- Drives the main rotor's crown gear in a helicopter gearbox: 16 N m at 5,360 rpm, in an oil bath. The crown gear must turn at 1,190 rpm.
- Datum: the crossing of the two shafts, which stand at 90 degrees. Distances run along the pinion's shaft.
- Mate: 54 straight bevel teeth, module 2.5, 20-degree stub form, profile shift −0.2, face 18 mm.
- Shaft: 12 mm, ground, passing right through.
- Behind the pinion, a ball bearing's face lies at 76 mm. Only its inner ring, 18.4 mm across, may be touched.
- The case wall starts at 73 mm and has a 27 mm hole round the shaft.
- The drive to the shaft must be fitted from above, inside the case.
- Yearly need: 300.

Twelve teeth against 54 give 4.5:1. So few teeth would be undercut at the root, so the profile is shifted by +0.2 to match the mate. At mid-face the tooth force is 16 / 0.01305 = 1,230 N over an 18 mm face, or roughly 110 MPa of bending. Case-hardened 16MnCr5 takes that easily, and its hard skin resists wear.

The blank is turned, the teeth milled, and the bore ground after hardening. About 3.5 mm of metal remains between bore and tooth gaps at the thin end.

An 18 mm hub runs back to 76 mm and bears on the inner ring only. A 4 mm cross hole goes through it at 70.5 mm. A pin can be driven there from above, between the back of the teeth at 68 mm and the wall at 73 mm. It is also close to the bearing, where the shaft bends least. A nose reaches forward to 38 mm and lengthens the bore's grip.

The part in FreeCAD (millimetres):

```python
"""Pinion."""

import math
import FreeCAD as App
import Part
from FreeCAD import Vector

MODULE = 2.5
PINION_TEETH = 12
CROWN_TEETH = 54
DRIVE_TEETH = 14
PINION = (PINION_TEETH, CROWN_TEETH, 18, 0.2)
CASE_SEAT = 76
PINION_PIN = -70.5
Y, Z = Vector(0, 1, 0), Vector(0, 0, 1)


def spline(points):
    curve = Part.BSplineCurve()
    curve.interpolate(points)
    return curve.toShape()


def bevel(teeth, mate, face, shift):
    """A straight bevel gear with 20 degree stub teeth, its apex at the origin and its back toward +z:
    the blank's corners (r, z) from toe root round to heel root, and one flank and the floor of a gap at the heel."""
    cone, r = math.atan2(teeth, mate), MODULE * teeth / 2
    back, toe = r / math.cos(cone), 1 - face * math.sin(cone) / r
    hollow = 0.2 * MODULE * (max(teeth, mate) == DRIVE_TEETH)  # zero for this pinion, whose gaps have flat floors
    root, tip = MODULE * (shift - 1.05) + hollow, MODULE * (shift + 0.8)

    def heel(height):
        return r + height * math.cos(cone), r / math.tan(cone) - height * math.sin(cone)

    def involute(radius):
        angle = math.acos(min(1, back * math.cos(math.radians(20)) / radius))
        return math.tan(angle) - angle

    gap = MODULE * (math.pi / 2 - 2 * shift * math.tan(math.radians(20))) + 0.16  # with backlash
    flank = []
    for k in range(6):
        radius = back + root + (tip + 0.6 - root) * k / 5
        half = gap / 2 / back + involute(radius) - involute(back)
        x, z = heel(radius * math.cos(half) - back)
        flank.append(Vector(x, radius * math.sin(half), z))
    floor = [flank[0],
             Vector(flank[0].x - hollow * math.cos(cone), 0, flank[0].z + hollow * math.sin(cone)),
             Vector(flank[0].x, -flank[0].y, flank[0].z)]
    rim = [tuple(v * toe for v in heel(root - hollow - 0.5)), tuple(v * toe for v in heel(tip)),
           heel(tip), heel(root - hollow - 0.5)]
    return rim, flank, floor, toe


def bevel_gaps(gear):
    _, flank, floor, toe = bevel(*gear)
    other = [Vector(p.x, -p.y, p.z) for p in flank]
    ends = []
    for f in (toe - 0.03, 1.02):
        ends.append(Part.Wire([
            spline([p * f for p in flank]),
            Part.LineSegment(flank[-1] * f, other[-1] * f).toShape(),
            spline([p * f for p in other[::-1]]),
            spline([p * f for p in floor[::-1]]),
        ]))
    gap = Part.makeLoft(ends, True, True)
    return [gap.rotated(Vector(0, 0, 0), Z, 360 * k / gear[0]) for k in range(gear[0])]


rim = bevel(*PINION)[0]
corners = [(6, 38), (8.5, 38), (8.5, rim[1][1]), *rim[1:], (9, rim[3][1]),
           (9, CASE_SEAT), (6.5, CASE_SEAT), (6, CASE_SEAT - 0.5)]
profile = Part.makePolygon([Vector(x, 0, z) for x, z in corners + corners[:1]])
gear = Part.Face(profile).revolve(Vector(0, 0, 0), Z, 360)
gear = gear.cut(bevel_gaps(PINION))
gear = gear.cut(Part.makeCylinder(2, 20, Vector(0, -10, -PINION_PIN), Y))

result = gear.removeSplitter()
Part.show(result)
```
